This is the underside of a small folding quadcopter, and the aircraft lands on it: 2.1 N standing, 10 N in a hard landing. Datum in mm: x left from the middle, y aft, z up.

- Hull above: meets it at z 18, 34 wide, y -30 to 55; nose screw at (0, -27.2).
- Battery: slides in from the tail, 30.4 wide, underside at z 18.1, with a key 1 x 1 below it at x -6.
- Two arms: turn 100° on pivots at (±26.4, 42.4); 11 mm eyes, undersides at z 20.3; five leads each enter here.
- Two detent tabs: 1.6 thick and 4 high, pressed in ahead of the arm pivots; they spring into notches in the eyes.
- Camera pod: turns 90° nose down about y -49, z 18, on 5 mm square stubs from x ±18.3 to ±20.4; sweeps a radius of 20.4 underneath.
- Two cheeks: cover the pod's pivots and keep its stubs down; screwed on at (±24.6, -54.9) from above and at (±20.2, -37.2) from below.
- Video board: underside at z 11.8, screws at (±8.5, -9.5); it needs air.
- Downward camera: 8 mm square, 6.2 mm lens, at (-8.3, -21.5); a dummy lens at (8.3, -21.5).
- Hull tail screws at (±11.8, 50.4) are driven from below.

We need 100,000 a year.

The belly joins hull, arms and camera, so one moulding should place them all. I choose ABS, injection moulded, with a floor of 1.1 mm. It parts at z 18, and everything inside opens upward to the core.

The pod's lowest sweep is 18 - 20.4 = -2.4, so four skids reach z -3.6 and leave 1.2 mm. At 10 N on one rear skid, 7 mm long and 2 mm wide, the pressure is 0.7 MPa.

Two yoke walls, 1.2 mm thick, hold the pod. Their 5 mm slots are open at the top, so the pod drops in with its stubs fitted.

A cup under each arm pivot has a central post, which takes the pivot screw and leaves a ring of room for the leads to loop. Three ribs on each side carry the battery, and a slot in the tail wall passes its key.

Ribs on three sides of the camera let it in one way only. They stand 4.05 mm from the middle, so the pocket for its lens is 8 mm across at its floor, and its radius at the ribs is 4.03 mm. At 8.6 mm across that radius would be 4.33 mm, and the ribs would overhang the pocket by 0.28 mm and trap the core. The pocket still clears the camera's 7.4 mm barrel. Slots 1.4 mm wide cool the board, and two 3.4 mm holes admit the screwdriver.

CAD program (FreeCAD, mm):

```python
"""Belly. The belly with its vents, bezels and skids, the walls of the camera yoke, the cups of the rear arms, and two holes through which the tail screws go in."""

import math
import FreeCAD as App
import Part
from FreeCAD import Vector

WALL, PRESS = 1.0, 0.08
DRAFT = math.tan(math.radians(0.6))
FILLET = WALL / 2  # in the inside corners between walls
PILOT, CLEAR, RECESS = 1.1, 1.6, 3.2  # for 1.4 tapping screws: pilot, clearance hole, room for the head
BOSS, WELL = 3.3, 5.5  # outside of a screw boss, and of the well that sinks a head
HULL_HALF = 17
HULL_FRONT = -30
HULL_TAIL = 55
FLOOR_Z = 7
SEAM_Z = 18
TAIL_SCREW, NOSE_SCREW_Y, DRIVER_HOLE = (11.8, 50.4), -27.2, 3.4
BEZEL, BEZEL_D, BEZEL_Z = (8.3, -21.5), 10.8, 3.2
SKID_X, SKID_WIDTH = 12.6, 2.2
SKID_Z = -3.6
SKIDS = [[(-19.5, 7.5), (-18.8, 4.4), (-17, 4.4), (-16.9, SKID_Z), (-5, SKID_Z), (-1, 7.5)], [(34, 7.5), (39, SKID_Z), (46, SKID_Z), (49, 7.5)]]
DOME_D, DOME_Z = 3.4, 5.8  # between the bezels
BELT_LINE = [(-28.4, 14.2), (-23.3, 14.2), (-18.7, 13.3), (24, 13.3)]  # a step along the belly's flank
VENT_PITCH, VENT_ROWS, VENT_LENGTH = 3.6, (-7, 4, 15), 9
REAR_PIVOT = (26.4, 42.4, 20.3)
POST_D = 6.4
CUP_D = 14.6
EYE_PLAY = 0.1  # on the diameter, and endwise; greased
CUP_FLOOR, CUP_RIM, LUG_Z, CUP_MOUTH = -6.1, -2.3, 4.9, 125
NECK_HALF = 5.4
TAB_LEAN, TAB_FACE, TAB_THICK, TAB_Z, TAB_HIGH, TAB_ROOT = 4, 5.8, 1.6, 0.4, 4, (11, 16)  # the detent tab
TILT_Y = -49
TILT_Z = 18
LENS_D = 6.2
CAMERA_SQUARE = 8
YOKE_X, YOKE_THICK, YOKE_BEND, YOKE_ROOT = 18.4, 1.2, -40, (10.3, -29.2)
CHEEK_SIDE = [(-59.1, 9.2, 7), (-28, 9.2), (-28, 28.1), (-40, 28.1), (-59.1, 26.4, 7.5)]
CHEEK_SCREW, CHEEK_SCREW_Z = (24.6, -54.9), 21.4
HEEL_SCREW = (20.2, -37.2)  # a few millimetres ahead of the belly's corner, where the cheek has room for a boss
RING_STUB = 5
BATTERY_AT = (0, -19, 18.1)
KEY_X, KEY_WIDTH, KEY_HIGH = -6, 1, 1  # a rib underneath, which the tunnel refuses upside down
VIDEO_AT = (0, 9, 11.8)
VIDEO_HOLES = [(-8.5, -18.5), (8.5, -18.5)]


def polar(centre, radius, degrees):
    return centre[0] + radius * math.cos(math.radians(degrees)), centre[1] + radius * math.sin(math.radians(degrees))


def point(u, v, w, axis):
    return Vector(*{"x": (w, u, v), "y": (u, w, v), "z": (u, v, w)}[axis])


def rectangle(u0, u1, v0, v1, radius=0):
    return [(u0, v0, radius), (u1, v0, radius), (u1, v1, radius), (u0, v1, radius)]


def symmetric(half):
    return [*half, *((-c[0], *c[1:]) for c in reversed(half))]


def outline(corners, w, axis="z", inset=0):
    """The closed wire of these corners at height w, moved inward by inset."""
    spots = [Vector(c[0], c[1], 0) for c in corners]
    hand = math.copysign(1, sum(a.cross(b).z for a, b in zip(spots, spots[1:] + spots[:1])))
    runs = []
    for k, corner in enumerate(corners):
        come = (spots[k] - spots[k - 1]).normalize()
        go = (spots[(k + 1) % len(spots)] - spots[k]).normalize()
        turn = math.atan2(come.cross(go).z, come.dot(go))
        left = Vector(0, 0, 1).cross(come + go).normalize()
        tip = spots[k] + left * (hand * inset / math.cos(turn / 2))
        if len(corner) > 2 and corner[2]:
            radius = max(corner[2] - inset * hand * math.copysign(1, turn), 0.2)
            reach, rise = radius * math.tan(abs(turn) / 2), math.copysign(radius / math.cos(turn / 2) - radius, turn)
            runs.append([tip - come * reach, tip + left * rise, tip + go * reach])
        else:
            runs.append([tip])
    runs = [[point(p.x, p.y, w, axis) for p in run] for run in runs]
    edges = []
    for run, following in zip(runs, runs[1:] + runs[:1]):
        if len(run) == 3:
            edges.append(Part.Arc(*run).toShape())
        if (following[0] - run[-1]).Length > 1e-5:
            edges.append(Part.LineSegment(run[-1], following[0]).toShape())
    return Part.Wire(edges)


def stack(corners, levels):
    """An outline lofted through levels of (height, inset): drafts, chamfers and crowns."""
    return Part.makeLoft([outline(corners, w, "z", inset) for w, inset in levels], True, True)


def slab(corners, w0, w1, axis="z"):
    """An outline extruded square."""
    return Part.Face(outline(corners, w0, axis)).extrude(point(0, 0, w1 - w0, axis))


def taper(corners, w0, w1, inset=0):
    """An outline extruded with draft, full size at w0."""
    return stack(corners, [(w0, inset), (w1, inset + abs(w1 - w0) * DRAFT)])


def rib(corners, root, tip):
    """An outline extruded with draft, true size at its tip."""
    return stack(corners, [(root, -abs(tip - root) * DRAFT), (tip, 0)])


def turned(centre, profile):
    """A profile of (radius, height) corners revolved about an upright axis through centre."""
    wire = outline([(centre[0] + c[0], *c[1:]) for c in profile], centre[1], "y")
    return Part.Face(wire).revolve(Vector(centre[0], centre[1], 0), Vector(0, 0, 1), 360)


def rod(centre, steps):
    """A solid of revolution through steps of (height, diameter)."""
    return turned(centre, [(0, steps[0][0]), *((d / 2, w) for w, d in steps), (0, steps[-1][0])])


def pin(centre, w0, w1, d):
    return rod(centre, [(w0, d), (w1, d)])


def post(centre, root, tip, d):
    """A boss, or the core pin of a hole, with draft; d at its tip."""
    return rod(centre, [(root, d + 2 * abs(tip - root) * DRAFT), (tip, d)])


def flank(root, tip, width):
    """One side of a rib or boss that rises with draft and a fillet from the face of a wall at root; of that width at its tip."""
    foot, buried = width / 2 + abs(tip - root) * DRAFT, root - math.copysign(0.3, tip - root)
    return [(foot + FILLET + 0.02, buried), (foot + FILLET + 0.02, root), (foot, root, FILLET), (width / 2, tip)]


def standing(middle, root, tip, width):
    """The section of such a rib."""
    return [(middle + u, *rest) for u, *rest in symmetric(flank(root, tip, width))]


def footed(centre, root, tip, d):
    """Such a boss."""
    side = flank(root, tip, d)
    return turned(centre, [(0, side[0][1]), *side, (0, tip)])


def rounded(solid, floor, radius=FILLET):
    """With a radius on the edges round its floor. On a core, it gives the moulding its fillets."""
    return solid.makeFillet(radius, [e for e in solid.Edges if e.CenterOfMass.z < floor + 0.1])


def cove(corner, ways, w0, w1, axis):
    """A fillet laid in a square inside corner, whose two faces run from it in the signs of ways."""
    (u, v), (du, dv) = corner, ways
    steps = [(-0.2, -0.2, 0), (FILLET, -0.2, 0), (FILLET, 0, 0), (0, 0, FILLET), (0, FILLET, 0), (-0.2, FILLET, 0)]
    return slab([(u + du * a, v + dv * b, radius) for a, b, radius in steps], w0, w1, axis)


def head_hole(centre, mouth, seat, end):
    """The recess for a tapping screw's head, and its clearance hole."""
    return rod(centre, [(mouth, RECESS + 2 * abs(seat - mouth) * DRAFT), (seat, RECESS), (seat, CLEAR), (end, CLEAR)])


def pilot(centre, mouth, floor):
    way = math.copysign(1, floor - mouth)
    return rod(centre, [(mouth - 0.1 * way, PILOT + 0.4), (mouth + 0.1 * way, PILOT), (floor, PILOT)])


def mirrored(solid):
    place = solid.Placement.Base
    image = solid.translated(place * -1).mirror(Vector(0, 0, 0), Vector(1, 0, 0))
    return image.translated(Vector(-place.x, place.y, place.z))


def paired(*solids):
    """These and their mirror images on the right side."""
    return [*solids, *(mirrored(s) for s in solids)]


def union(first, *others):
    return first.multiFuse(list(others)).removeSplitter()


def at_rear(solid):
    return solid.mirror(Vector(0, 0, 0), Vector(0, 1, 0)).translated(Vector(*REAR_PIVOT))


def on_tab(u, v):
    """A place u along the detent tab and v from the pivot."""
    return polar(polar((0, 0), v, 180 + TAB_LEAN), u, 90 + TAB_LEAN)


def shoulder_root(pivot):
    reach = pivot[0] - HULL_HALF + 1
    return [(-reach, -7.9), (-5.4, -4.3), (-NECK_HALF - 0.1, 3), (-NECK_HALF - 0.1, 17.2), (-reach, 17.2)]


def tab_outline():
    """In (u, v); a rib of the pocket stands in the notch of its root."""
    (root, end), back = TAB_ROOT, TAB_FACE + TAB_THICK
    return [(-1.5, TAB_FACE), (end, TAB_FACE), (end, back), (end - 1.5, back), (end - 1.5, back - 0.5), (root + 2.2, back - 0.5), (root + 2.2, back), (-1.5, back)]


def pivot_cup(pivot):
    """The cup under an arm's eye, with the wall in front of the open arm and the clamp of the detent tab; and the room in it."""
    root, top = shoulder_root(pivot), TAB_Z + TAB_HIGH
    low = union(rod((0, 0), [(CUP_FLOOR, CUP_D - 1.2), (CUP_FLOOR + 0.6, CUP_D - 0.1), (CUP_RIM, CUP_D)]), taper(root, CUP_RIM, CUP_FLOOR))
    front_wall = [(root[0][0] + 0.4, -7.7), root[1], (-3, 0), (root[0][0] + 0.4, 0)]
    behind_arm = taper(rectangle(NECK_HALF + 0.15, 30, -30, 3.9), CUP_RIM, LUG_Z).rotated(Vector(0, 0, 0), Vector(0, 0, 1), -CUP_MOUTH)
    high = union(post((0, 0), CUP_RIM, LUG_Z, CUP_D - 0.2), taper(front_wall, CUP_RIM, LUG_Z, inset=0.05)).common(behind_arm)
    clamp = rib([(-NECK_HALF - 0.25, 10.6), (-NECK_HALF - 0.25, 16.8), (-10, 16.5), (-10, 10.3)], CUP_RIM - 1, top)
    slot = stack([on_tab(*corner) for corner in tab_outline()], [(TAB_Z, PRESS / 2), (top - 1.2, PRESS / 2), (top + 0.1, -0.05)])
    way = [(root[0][0] - 1.5, -6), (-9.4, -5.1), (-5, -2.8), (-4, 2.2), (-6.7, 2.4), (-6.7, 9.4), (root[0][0] - 1.5, 9.4)]
    floor = CUP_FLOOR + 1.2
    room = union(rounded(post((0, 0), LUG_Z + 1, floor, CUP_D - 2.4), floor), rounded(rib(way, LUG_Z + 1, floor), floor))
    room = room.cut(footed((0, 0), floor, 0, POST_D))
    return [low, high, clamp.cut(slot), pin((0, 0), CUP_RIM - 1, -EYE_PLAY / 2, POST_D + 0.4)], room


def hull_plan(grown=0, corner=None):
    return rectangle(-HULL_HALF - grown, HULL_HALF + grown, HULL_FRONT - grown, HULL_TAIL + grown, corner or 1.4 + grown)


def across(profile):
    """A side profile, right across the product."""
    return slab(profile, -60, 60, "x")


def yoke_strip():
    """The plan of a yoke wall."""
    inner = [YOKE_ROOT, (YOKE_X, YOKE_BEND, 2 * FILLET), (YOKE_X, -62)]
    outer = [(YOKE_X + YOKE_THICK, -62), (YOKE_X + YOKE_THICK, YOKE_BEND + 0.4), (YOKE_ROOT[0] + 1.5, YOKE_ROOT[1])]
    return inner + outer


def belly_room(floor):
    """A trough with chamfered edges, all of whose corners are rounded."""
    def section(low, high):
        side = [(WALL + 0.38, SEAM_Z + 0.5, 0), (WALL + 0.5, FLOOR_Z + 3, 2 * FILLET), (3.5, floor, 2 * FILLET)]
        return [*((low + inset, z, radius) for inset, z, radius in side), *((high - inset, z, radius) for inset, z, radius in reversed(side))]
    corners = taper(hull_plan(-WALL - 0.3, 0.9), SEAM_Z + 1, FLOOR_Z)
    return slab(section(-HULL_HALF, HULL_HALF), -60, 60, "y").common(across(section(HULL_FRONT, HULL_TAIL))).common(corners)


def camera_ribs(root, tip):
    """On three sides of a camera's square base; its lead leaves by the fourth, toward -y, so that it goes in one way only."""
    side = slab(rectangle(-2, 2, CAMERA_SQUARE / 2 + 0.05, CAMERA_SQUARE / 2 + 1.15), root, tip)
    return [side.rotated(Vector(0, 0, 0), Vector(0, 0, 1), turn) for turn in (-90, 0, 90)]


plan, inside_z = hull_plan(-0.3), FLOOR_Z + WALL + 0.1
cup, cup_room = pivot_cup(REAR_PIVOT)
holes = [(VIDEO_AT[0] + x, VIDEO_AT[1] + y) for x, y in VIDEO_HOLES]
strip = stack(yoke_strip(), [(6, 0.08), (SEAM_Z, -0.05), (31, 0.09)])
yoke = strip.common(slab(CHEEK_SIDE, 5, 25, "x")).cut(across([(HULL_FRONT - 0.1, SEAM_Z), (-20, SEAM_Z), (-20, 35), (HULL_FRONT - 0.4, 35)]))
shelf = [(YOKE_X + 0.6, CHEEK_SCREW[1] - 1.6), (CHEEK_SCREW[0] + 1.7, CHEEK_SCREW[1] - 1.6, 1.5), (CHEEK_SCREW[0] + 1.7, CHEEK_SCREW[1] + 1.7, 1.5), (YOKE_X + 0.6, CHEEK_SCREW[1] + 1.7)]
heel = [polar(HEEL_SCREW, 3.2, 185), polar(HEEL_SCREW, 3.2, 249), (*polar(HEEL_SCREW, 2.4, 352), 1.6), (*polar(HEEL_SCREW, 2.4, 82), 1.6)]
blade = standing(SKID_X, FLOOR_Z, SKID_Z - 1, SKID_WIDTH - 0.26)  # the section of a skid

belly = stack(plan, [(SEAM_Z, 0), (FLOOR_Z + 2.5, 0.1), (FLOOR_Z, 2.6)])
belly = union(belly, *paired(
    yoke,
    stack(shelf, [(15.6, 0.03), (SEAM_Z, 0), (CHEEK_SCREW_Z - 1.1, 0.03)]),
    taper(heel, 15.4, 10.45),
    *(at_rear(solid).cut(taper(hull_plan(-0.1), 27, SEAM_Z)) for solid in cup)))
belly = union(belly, *paired(
    footed(BEZEL, FLOOR_Z, BEZEL_Z, BEZEL_D),
    *(across(skid).common(slab(blade, -25, 52, "y")) for skid in SKIDS)))
belly = union(belly, *paired(cove((HULL_HALF - 0.36, REAR_PIVOT[2] + CUP_FLOOR + 0.01), (1, -1), REAR_PIVOT[1] - 17, REAR_PIVOT[1] + 7.2, "y")))  # under the cups
belly = union(belly, taper(hull_plan(-0.05), SEAM_Z, FLOOR_Z).common(across([*BELT_LINE, (BELT_LINE[-1][0] + 2, SEAM_Z), (BELT_LINE[0][0] - 0.1, SEAM_Z)])))
belly = union(belly, turned((0, BEZEL[1]), [(0, FLOOR_Z + 0.5), (DOME_D / 2, FLOOR_Z + 0.5), (DOME_D / 2, DOME_Z, 1.1), (0, DOME_Z)]))
belly = union(belly, *(slab(rectangle(x - 0.6, x + 0.6, VENT_ROWS[0] - 6, VENT_ROWS[-1] + 7), FLOOR_Z - 1, FLOOR_Z + 0.5)
                       for x in (VENT_PITCH * (k - 2.5) for k in range(6))))  # ribs

room = union(belly_room(inside_z), *paired(post(BEZEL, inside_z + 0.5, BEZEL_Z + 1.8, CAMERA_SQUARE)))  # the lens pockets stay within the camera's ribs, which would trap a wider core
belly = belly.cut(room.cut([
    post((0, NOSE_SCREW_Y), FLOOR_Z, SEAM_Z + 1, WELL),
    *(footed(h, inside_z, VIDEO_AT[2], BOSS) for h in holes),
    slab(standing(VIDEO_AT[1] + 19.55, inside_z, VIDEO_AT[2], 1.1), -5, 5, "x"),
    *paired(*(rib(rectangle(14, 18, y, y + 1.1), FLOOR_Z, SEAM_Z + 1) for y in (-15, 3, 21)))]))  # the battery slides on these
belly = belly.cut(paired(
    at_rear(cup_room),
    rod(BEZEL, [(BEZEL_Z - 1, BEZEL_D - 2.2), (BEZEL_Z + 0.8, BEZEL_D - 2.2), (BEZEL_Z + 0.8, LENS_D + 0.1), (FLOOR_Z, LENS_D + 0.1)]),
    rib(rectangle(YOKE_X - 1, YOKE_X + 2, TILT_Y - RING_STUB / 2 - 0.03, TILT_Y + RING_STUB / 2 + 0.03), 31, TILT_Z - RING_STUB / 2)))
belly = belly.cut([
    *(slab(rectangle(x - 0.7, x + 0.7, max(y - VENT_LENGTH / 2, holes[0][1] + 2 if abs(x) > 6 else HULL_FRONT), y + VENT_LENGTH / 2), FLOOR_Z - 2, inside_z + 1)
      for x in (VENT_PITCH * k for k in range(-2, 3)) for y in VENT_ROWS),
    head_hole((0, NOSE_SCREW_Y), FLOOR_Z - 1, SEAM_Z - 1.1, SEAM_Z + 1),
    *(pilot(h, VIDEO_AT[2], inside_z - 0.05) for h in holes),
    *paired(at_rear(head_hole((0, 0), CUP_FLOOR - 1, -1.2, 0)),
            pilot(CHEEK_SCREW, CHEEK_SCREW_Z - 1.1, 15),
            pilot(HEEL_SCREW, 10.45, 16),
            post(TAIL_SCREW, FLOOR_Z - 1, inside_z + 2, DRIVER_HOLE)),
    slab(rectangle(KEY_X - KEY_WIDTH, KEY_X + KEY_WIDTH, HULL_TAIL - 3, HULL_TAIL + 1), BATTERY_AT[2] - KEY_HIGH - 0.3, SEAM_Z + 1)])  # the battery's key passes here
belly = union(belly, *(side.rotated(Vector(0, 0, 0), Vector(0, 0, 1), 180).translated(Vector(-BEZEL[0], BEZEL[1], inside_z))
                       for side in camera_ribs(-0.3, 1.2)))

result = belly
Part.show(result)
```
